A 10 W spotlight under a carport roof needs a clear window that keeps rain, dust and insects from its four LEDs and their white reflector. The window lies in a recess of 83 × 91 mm with corner radii of 4 mm in the mouth of an aluminium lamp head; the reflector's flange forms the floor of the recess 3 mm below the head's rim, and its four openings of 34 × 38 mm are parted by webs 5 mm wide. The LEDs sit about 71 mm behind the window, and the lamp sees daylight, frost and summer heat; 900 are needed a year.

Nothing has to be focused here, since the reflector shapes the beam. The lens can be a flat pane. I cut it by laser from 3 mm clear acrylic, which stands daylight well, and the laser leaves a smooth edge that needs no further work. At 900 a year a flat cut part also needs no mould.

At 3 mm thick it ends flush with the head's rim, so no ledge is left round it to gather dirt. The webs and the rim of the reflector support it, and the widest free span is only 38 mm.

It measures 82.4 × 90.4 mm, 0.6 mm less than the recess each way. Acrylic grows more than aluminium, by about 0.00005 per degree: over 90 mm and 50 degrees that is 0.2 mm, which the gap takes up. The rest leaves room for the silicone that seals it. The corners have the recess's radius of 4 mm. With the LEDs 71 mm away, their heat is no trouble to the plastic.

CAD program (OpenSCAD, mm):

```openscad
// Light lens.

$fn = 96;

head_w = 88;
head_h = 96;
lens_t = 3;
lens_rim = 2.5;
lens_play = 0.6;
lens_seat = [head_w - 2 * lens_rim, head_h - 2 * lens_rim, 4];

module oblong(width, height, radius) {
    offset(r = radius)
        square([width - 2 * radius, height - 2 * radius], center = true);
}

module lens_outline() {
    oblong(lens_seat[0] - lens_play, lens_seat[1] - lens_play, lens_seat[2]);
}

linear_extrude(height = lens_t)
    lens_outline();
```
